- Keeps grit and coolant out, and grease in, where a gripper's jaw slides out of its housing.
- Jaw: 31.98 mm square with R7.99 corners, hard chromed, moving 12 mm in and out at about 120 mm/s.
- Seat in the housing, depths from its end face: the mouth is 2.5 mm wider all round than the jaw's guide (32 mm square, R8). From 1.2 mm deep it is 3.5 mm wider. The floor is at 4.2 mm.
- A finger bolted to the jaw comes close to the end face, so nothing may stand out from it.
- Must be replaceable without dismantling the gripper. 5 to 60 °C, mineral grease.
- 1,200 a year.

The undercut lets the seal hold itself. A bead reaching 3.6 out from the guide's outline squeezes past the 2.5 mouth and springs out behind the collar, so a fitter can push a new one on over the jaw with no screws or ring. Nitrile stands the grease and the temperature, and stretches enough to do this.

The wiping lip is at the front, 0.8 inside the end face when free, so grit is scraped off in the mouth of the seat, before it reaches the guide. Free, it reaches 0.7 into the guide's outline, which presses it on the jaw by about that much on every side. But it slants forward from its root, whose middle lies 1.45 further out from the jaw and 1.33 deeper than the lip's front edge. As the lip swings, the back edge of its 0.4 land bears on the jaw, 1.45 in from that middle and only 0.93 in front of it. Pressed back 0.69, to 0.76 from the middle, it turns the lip by up to atan(1.45 / 0.93) − asin(0.76 / 1.72), about 31°. The front edge then swings forward by 1.45 sin 31° + 1.33 cos 31° − 1.33, about 0.56, so a lip that is flush when free would stand out of the end face once fitted, which the brief forbids. That is why the lip sits 0.8 deep, and its root and the relief between it and the collar go down with it: the fitted edge stays about 0.24 inside the end face. A depth of 0.6 would leave only 0.04, less than a rubber mould holds. The relief's floor is 1.4 deep, 0.2 behind the front of the bead, which still bears on the collar's whole width. Further back the body stands 0.5 clear of the guide's outline, so only the lip rubs and grease can collect there.

A rib at the back is 0.45 too long for the seat. The floor squeezes it, which closes the way round the outside and holds the bead against the collar. The section is the same all round and comes from a two-part compression mould.

The model, in OpenSCAD:

```openscad
// Jaw seal. A wiper with a snap bead, drawn free; z = 0 is the housing's end face.

$fn = 96;
eps = 0.01;

GUIDE = 32;  // a rounded square
GUIDE_R = 8;
SEAL_MOUTH = 2.5;
SEAL_UNDERCUT = 3.5;
SEAL_COLLAR = 1.2;
SEAL_DEPTH = 4.2;
SEAL_LIP = 0.7;  // how far the free lip reaches into the guide
SEAL_LIP_LAND = 0.4;
SEAL_LIP_DEPTH = 0.8;  // of the free lip's front, which the jaw swings forward by up to 0.56
SEAL_HEEL = 0.5;
SEAL_RIB = 0.45;  // how far its free back reaches into the floor of the seat

bead = SEAL_UNDERCUT + 0.1;
neck = SEAL_MOUTH - 0.1;
back = 0.1 - SEAL_DEPTH;
face = -SEAL_COLLAR / 2 - SEAL_LIP_DEPTH;
rib = -SEAL_DEPTH - SEAL_RIB;
straight = GUIDE / 2 - GUIDE_R;

// x runs outward from the guide's wall, y is the height
module section() {
    polygon([
        [SEAL_HEEL, back],
        [neck - 1, back],
        [neck - 0.6, rib],
        [neck, rib],
        [bead, back + 1.2],
        [bead, -SEAL_COLLAR],
        [neck, -SEAL_COLLAR],
        [neck, face],
        [SEAL_HEEL + 0.5, face],
        [SEAL_HEEL, -SEAL_LIP_DEPTH],
        [-SEAL_LIP, -SEAL_LIP_DEPTH],
        [-SEAL_LIP, -SEAL_LIP_DEPTH - SEAL_LIP_LAND],
        [SEAL_HEEL, back / 2 - SEAL_LIP_DEPTH]
    ]);
}

module side() {
    rotate([90, 0, 0])
        linear_extrude(height = 2 * (straight + eps), center = true)
            translate([GUIDE / 2, 0]) section();
}

module corner() {
    translate([straight, straight, 0])
        rotate_extrude(angle = 90)
            translate([GUIDE_R, 0]) section();
}

module seal() {
    union() {
        for (a = [0, 90, 180, 270])
            rotate([0, 0, a]) {
                side();
                corner();
            }
    }
}

seal();
```
